- Closes the end of a hinge barrel and holds the axle in tension. It is in plain sight.
- Seats on the outer face of a flange's ear, which is rounded to 24 mm across. The ear's hole is 6.15 mm at the bottom of the hinge and 8.25 mm at the top, where a sleeve of 8 mm ends level with the ear.
- The axle's end: a 5.9 mm shoulder level with the ear's outer face, then an M5 stud 7 mm long.
- Up to 250 N from a spring, through the sleeve or the ear. With the door shut it is 207 N, and it falls by 20 N for each millimetre that the sleeve rises. With the caps off, the sleeve stands 10.3 mm out of the ear.
- Tightened and undone with a tool, on site, and not by hand in passing. People and clothes brush past it.
- 9,600 a year, one design for top and bottom.

One shape has to cover both ear holes. The seat is 15 mm across, so it spans the 8.25 mm hole, bears on the ear and holds the sleeve's end down.

The M5 thread is blind and 8.2 mm deep. The stud is 7 mm long, so the axle's shoulder meets the cap before the stud can bottom. The core drill's tip ends at 10.7 mm, which leaves 1.3 mm under the crown and a closed top.

Above the seat the cap widens at 45° to 19 mm and stands 12 mm high. The crown's edge is rounded to 2.5 mm so that it doesn't catch clothes. Two 3 mm holes in the crown, 10 mm apart, take a pin spanner; without flats there is little for fingers to turn.

The stud is too short to let the spring go slack. With the other cap seated, a cap leaves its thread after 7 mm, while the spring still pushes with 207 − 7 × 20 = 67 N, and the top cap can fly off. So the fitting instructions have the door shut and the top cap held down by hand while either cap makes its last turns. The cap is then eased up by the last 10.3 − 7 = 3.3 mm, until the sleeve stops. 67 N is the weight of about 7 kg, which one hand can hold while the other turns the spanner. With the door open the push can be greater.

At 9,600 a year it is a bar-lathe part in free-cutting steel, blackened, with only the spanner holes drilled off centre.

The part in FreeCAD (millimetres):

```python
"""Cap."""

from math import radians, tan
import FreeCAD as App
import Part
from FreeCAD import Vector

CAP_D, CAP_H, CAP_R, CAP_NECK, CAP_NECK_H = 19, 12, 2.5, 15, 2
STUD = 5
CAP_TAP, CAP_CORE, CAP_DRILL = 8.2, 4.2, 10.7
SPANNER_PIN, SPANNER_SPAN = 3, 10  # two holes in each cap's crown

points = [
    (STUD / 2, 0), (CAP_NECK / 2, 0), (CAP_NECK / 2, CAP_NECK_H), (CAP_D / 2, CAP_NECK_H + (CAP_D - CAP_NECK) / 2),
    (CAP_D / 2, CAP_H), (0, CAP_H), (0, CAP_DRILL), (CAP_CORE / 2, CAP_DRILL - CAP_CORE / 2 / tan(radians(59))),
    (CAP_CORE / 2, CAP_TAP), (STUD / 2, CAP_TAP),
]
profile = Part.makePolygon([Vector(x, 0, z) for x, z in points + points[:1]])
cap = Part.Face(profile).revolve(Vector(0, 0, 0), Vector(0, 0, 1), 360)

rim = [e for e in cap.Edges if e.BoundBox.ZMin > CAP_H - 0.01 and e.BoundBox.XLength > CAP_NECK]
cap = cap.makeFillet(CAP_R, rim)

for x in (-SPANNER_SPAN / 2, SPANNER_SPAN / 2):
    cap = cap.cut(Part.makeCylinder(SPANNER_PIN / 2, SPANNER_PIN, Vector(x, 0, CAP_H - SPANNER_PIN)))

result = cap
Part.show(result)
```
